- Job: extend the box at the back of a robot's base and carry the plate with its sockets. Dust and splashes, IP54; loads are those of plugging in.
- Datum: base axis at the floor, x forward, places as (y, z).
- Base: flat face at x = −142, under a gasket 0.8 thick when fitted. Its outline has corners (0, 4) R200, (±57, 17) R10, (±90, 130) R150, (±63, 202) R10 and (0, 216) R230. M4 threads at (±51, 28), (±72, 127), (±55, 192).
- Socket plate: front face at x = −193, on a 0.8 gasket. It spans y ±62, z 20 to 162, with M4 holes at (±36, 26), (±54, 90), (±54, 152).
- Behind the plate, sockets and wires need y ±40, z 36 to 150.
- An earth wire with an M4 ring ends inside, near (58, 108).
- Yearly need: 1,500.

Two parallel sealing faces 49.4 mm apart, joined by a curved wall, suit a casting. At 1,500 a year I sand cast it in A356, mill both faces and paint it. The walls are 5 mm with 2° of draft.

The rear wall is 6.2 mm thick after facing, which gives the plate's M4 screws their thread. Its window, about 92 by 120 mm, passes the sockets and still leaves a land for the gasket.

The six fixing screws stand in cast bosses. Their heads sit in 8 mm wells only 10.2 mm from the joint, so M4 x 20 screws are long enough. The earth screw has its own boss inside, with a machined face at x = −177. This face is masked from the paint, so that the wire's ring sits on bare metal. The top is scooped down towards the rear.

CAD program (OpenSCAD, mm):

```openscad
// Rear cover.

$fn = 96;

EPS = 0.01;
ARC_STEPS = 24;

M4 = 4;
M4_PITCH = 0.7;
M4_DRILL = 3.3;
M4_CLEAR = 4.5;
DRAFT = 2;
STOCK = 2;
GASKET_FITTED = 0.8;

function oblong(u0, u1, v0, v1, radius = 0) =
    [[u0, v0, radius], [u1, v0, radius], [u1, v1, radius], [u0, v1, radius]];

function paired(places) = [for (p = places, way = [1, -1]) [way * p[0], p[1]]];

// Outlines list each corner as [u, v, radius], counterclockwise.
BOX_SECTION = [[0, 4, 200], [57, 17, 10], [90, 130, 150], [63, 202, 10],
               [0, 216, 230], [-63, 202, 10], [-90, 130, 150], [-57, 17, 10]];
BOX_FACE = -142;
REAR_FACE = -193;
REAR_WALL = 5;
BOX_SCREWS = paired([[51, 28], [72, 127], [55, 192]]);
BOX_SCREW_SEAT = -153;
SCOOP = [[-215, 156, 0], [-160, 184, 45], [-142, 230, 0], [-215, 230, 0]];
REAR_WINDOW = oblong(-46, 46, 32, 152, 8);
PLATE_SCREWS = paired([[36, 26], [54, 90], [54, 152]]);
COVER_EARTH = [58, 108];
COVER_EARTH_LEVEL = -177;

REAR_JOINT = BOX_FACE - GASKET_FITTED;
REAR_SEAT = REAR_FACE + GASKET_FITTED;

function unit(v) = v / norm(v);

// Points of one corner, with the outline moved inward by inset.
function corner(outline, k, inset) =
    let (
        n = len(outline),
        before = outline[(k + n - 1) % n],
        at = outline[k],
        after = outline[(k + 1) % n],
        here = [at[0], at[1]],
        come = unit(here - [before[0], before[1]]),
        go = unit([after[0], after[1]] - here),
        half = atan2(cross(come, go), come * go) / 2,
        inward = unit([-come[1] - go[1], come[0] + go[0]]),
        radius = at[2],
        centre = here + inward * radius / cos(half),
        first = atan2(come[1], come[0]) - 90
    )
    radius == 0
        ? [here + inward * inset / cos(half)]
        : [for (i = [0 : ARC_STEPS])
              let (a = first + 2 * half * i / ARC_STEPS)
              centre + (radius - inset) * [cos(a), sin(a)]];

function contour(outline, inset = 0) =
    [for (k = [0 : len(outline) - 1]) each corner(outline, k, inset)];

// Turns a shape drawn in (y, z) with its height along x.
module along_x() {
    rotate([90, 0, 90]) children();
}

// An outline drawn from one level back to another; it narrows on the way.
module prism(outline, start, end, inset = 0) {
    front = contour(outline, inset);
    rear = contour(outline, inset + (start - end) * tan(DRAFT));
    n = len(front);
    along_x()
        polyhedron(
            points = concat([for (p = rear) [p[0], p[1], end]],
                            [for (p = front) [p[0], p[1], start]]),
            faces = concat([[for (i = [0 : n - 1]) i]],
                           [[for (i = [n - 1 : -1 : 0]) n + i]],
                           [for (i = [0 : n - 1])
                               let (j = (i + 1) % n) [i, n + i, n + j, j]]));
}

// A boss from one level back to another; it widens on the way.
module rod(place, d, start, end) {
    length = start - end;
    along_x()
        translate([place[0], place[1], end])
            cylinder(h = length, d1 = d + 2 * length * tan(DRAFT), d2 = d);
}

module scoop(inset = 0) {
    rotate([90, 0, 0])
        linear_extrude(height = 200, center = true)
            polygon(contour(SCOOP, inset));
}

module holes(places, d, low, high) {
    along_x()
        for (p = places)
            translate([p[0], p[1], low])
                cylinder(h = high - low, d = d);
}

// A blind tapped hole, drilled deeper than its thread.
module tapped(place, top, depth) {
    floor_level = top - depth;
    bottom = floor_level - 2 * M4_PITCH;
    along_x()
        translate([place[0], place[1], 0])
            rotate_extrude()
                polygon([
                    [0, bottom - M4_DRILL / 2 * tan(31)],
                    [M4_DRILL / 2, bottom],
                    [M4_DRILL / 2, floor_level],
                    [M4 / 2, floor_level],
                    [M4 / 2, top + EPS],
                    [0, top + EPS]
                ]);
}

// All stock from a level on is taken away, 30 deep.
module facing(low) {
    translate([low, -350, -350]) cube([30, 700, 700]);
}

module rear_cover_form() {
    difference() {
        prism(BOX_SECTION, REAR_JOINT + STOCK, REAR_FACE - STOCK);
        scoop();
    }
}

module rear_cover_core() {
    difference() {
        prism(BOX_SECTION, REAR_JOINT + STOCK, REAR_FACE + 7, REAR_WALL);
        scoop(-REAR_WALL);
        for (p = BOX_SCREWS)
            rod(p, 17, REAR_JOINT + STOCK + 0.5, REAR_FACE);
        rod(COVER_EARTH, 13, COVER_EARTH_LEVEL + STOCK, REAR_FACE);
    }
    prism(REAR_WINDOW, REAR_FACE + 8, REAR_FACE - 15, -0.3);
}

module rear_cover_cuts() {
    facing(REAR_JOINT);
    holes(BOX_SCREWS, M4_CLEAR, BOX_SCREW_SEAT - EPS, REAR_JOINT + EPS);
    holes([COVER_EARTH], 14, COVER_EARTH_LEVEL, COVER_EARTH_LEVEL + STOCK + 1);
    tapped(COVER_EARTH, COVER_EARTH_LEVEL, 8);
    facing(REAR_SEAT - 30);
    holes(BOX_SCREWS, 8, REAR_FACE, BOX_SCREW_SEAT);
    holes(PLATE_SCREWS, M4, REAR_SEAT - EPS, REAR_FACE + 7 + EPS);
}

difference() {
    rear_cover_form();
    rear_cover_core();
    rear_cover_cuts();
}
```
